A vacuum gripper hangs 155 mm below a robot's tool flange, and this piece joins the two. The flange follows ISO 9409-1-50-4-M6: 63 mm face, four M6 threads on a 50 mm circle, a 31.5 mm centring bore 6 mm deep, and a 6 mm dowel on the same circle. The gripper's plate has four M6 threads on an 80 mm circle, and lets a driver through from below on the flange's 50 mm circle. Two suction bars hang under the plate, each on four M6 screws put in from above, and cover those driver holes while they are fitted. The worst load is a carton that pulls sideways with 280 N, 256 mm below the plate's top, thousands of times a day. Technicians change grippers with an ordinary hex driver. The robot's payload is limited, so weight counts. We build 300 robots a year.

The bending grows toward the flange, just where a welded head would have its seam. With this many load cycles I want no weld, so foot, shank and head are turned from one 6061-T6 bar. Much of the bar becomes chips, but aluminium cuts fast.

The shank is 32 mm thick. Below the head it widens over 14 mm to 39 mm, which is as much as the screw heads beside it allow: they begin 20 mm from the axis, and the neck ends at 19.5. The shank's highest stress is where the taper starts: 280 × 0.389 = 109 N m on 3,217 mm³, or 34 MPa.

The 63 × 8 mm head has a 4 mm high pilot for the flange's bore and a 6.1 mm hole for the dowel. The 100 × 10 mm foot takes the plate's four screws. Four 11 mm holes in it let the driver reach the flange screws once the suction bars are off, so stem and plate come off together. To change a gripper, the technician therefore undoes the bars' eight screws first, then the four at the flange. A 3 mm fillet joins shank and foot.

The model, in build123d:

```python
"""Stem."""

import math
from typing import NamedTuple
from build123d import *

PITCH = {3: 0.5, 4: 0.7, 5: 0.8, 6: 1, 8: 1.25, 10: 1.5, 12: 1.75, 16: 2, 20: 1.5}
CLEARANCE = {3: 3.4, 4: 4.5, 5: 5.5, 6: 6.6, 8: 9, 10: 11, 12: 13.5, 16: 17.5}
LEAD_IN = 0.5
SLIP = 0.04
ISO_D, ISO_SCREWS, ISO_PILOT, ISO_DOWEL = 63, (6, 16, 4, 50), 31.5, 6  # ISO 9409-1-50-4-M6
STEM_D, STEM_HEIGHT, STEM_HEAD, STEM_FOOT, STEM_FILLET = 32, 155, 8, (100, 10), 3
STEM_NECK, STEM_SCREWS = (39, 14), (6, 16, 4, 80)
KEY_HOLE = 11  # for the driver of the tool screws


class Bore(NamedTuple):
    """A drilled hole. depth is that of the full diameter; a blind one ends in the drill's point."""
    at: tuple
    along: tuple
    d: float
    depth: float
    tapped: bool = False
    blind: bool = False
    sink: float = 0  # countersink across
    reamed: bool = False

    core = property(lambda h: round(h.d - PITCH[h.d] + 0.01, 1) if h.tapped else h.d)
    drilled_depth = property(lambda h: h.depth + (3 * PITCH[h.d] if h.tapped and h.blind else 0))


UP = (0, 0, 1)
DOWN = (0, 0, -1)


def sin(a): return math.sin(math.radians(a))


def cos(a): return math.cos(math.radians(a))


def tan(a): return math.tan(math.radians(a))


def polar(r, a, z=0): return (r * cos(a), r * sin(a), z)


def spaced(count, start=0): return [start + 360 * k / count for k in range(count)]


def facing(at, way): return Plane(at, z_dir=way).location


def chamfered(profile):
    """The corners (radius, z) of a profile of (diameter, z) or (diameter, z, chamfer)."""
    points, out = [Vector(p[0] / 2, p[1]) for p in profile], []
    for k, (p, row) in enumerate(zip(points, profile)):
        out += [p + (q - p).normalized() * row[2] for q in (points[k - 1], points[(k + 1) % len(points)])] if len(row) > 2 else [p]
    return [(p.X, p.Y) for p in out]


def turned(profile, mode=Mode.ADD, at=Location()):
    """Revolves a profile about the z axis of a place."""
    section = Face(Wire.make_polygon([(r, 0, z) for r, z in chamfered(profile)]))
    revolve(section.moved(at), Axis.Z.located(at), mode=mode)


def drill(bores):
    """Cuts holes; threads are plain, at the major diameter."""
    cutters = []
    for h in bores:
        mouth = [(h.sink + 2, -1), (h.d, (h.sink - h.d) / 2)] if h.sink else [(h.d, -1)]
        end = [(h.core, h.depth), (h.core, h.drilled_depth)] if h.tapped and h.blind else []
        tip = h.drilled_depth + (h.core / 2 / tan(59) if h.blind else 0)
        section = Face(Wire.make_polygon([(d / 2, 0, z) for d, z in [(0, -1), *mouth, (h.d, h.depth), *end, (0, tip)]]))
        cutters.append(Solid.revolve(section, 360, Axis.Z).moved(facing(h.at, h.along)))
    add(cutters, mode=Mode.SUBTRACT)


def bolt_ring(screws, z, depth, tapped=False):
    """The first screw lies half a pitch from +x, unless its angle is given."""
    thread, _, count, circle, *first = screws
    return [Bore(polar(circle / 2, a, z), UP, thread if tapped else CLEARANCE[thread], depth, tapped) for a in spaced(count, *first or [180 / count])]


def stem_profile():
    """Foot, shank and head are one piece, so that no weld takes the bending."""
    top, head, (neck, taper) = STEM_HEIGHT, STEM_HEIGHT - STEM_HEAD, STEM_NECK
    return [(0, 0), (STEM_FOOT[0], 0, LEAD_IN), (*STEM_FOOT, 1), (STEM_D, STEM_FOOT[1]), (STEM_D, head - taper), (neck, head), (ISO_D, head, 1), (ISO_D, top, LEAD_IN),
            (ISO_PILOT - SLIP, top), (ISO_PILOT - SLIP, top + 4, LEAD_IN), (0, top + 4)]


def stem_holes():
    return [*(h._replace(along=DOWN) for h in bolt_ring(ISO_SCREWS, STEM_HEIGHT, STEM_HEAD + 1)), Bore((ISO_SCREWS[3] / 2, 0, STEM_HEIGHT), DOWN, ISO_DOWEL + 0.1, STEM_HEAD + 1)]


def key_holes(z, depth):
    return [h._replace(d=KEY_HOLE) for h in bolt_ring(ISO_SCREWS, z, depth + 1)]


def stem_foot_holes():
    return bolt_ring(STEM_SCREWS, 0, STEM_FOOT[1] + 1) + key_holes(0, STEM_FOOT[1])


with BuildPart() as stem:
    turned(stem_profile())
    fillet(stem.faces().filter_by(Plane.XY).sort_by(Axis.Z)[1].inner_wires()[0].edges(), STEM_FILLET)
    drill(stem_holes() + stem_foot_holes())

result = stem.part
```
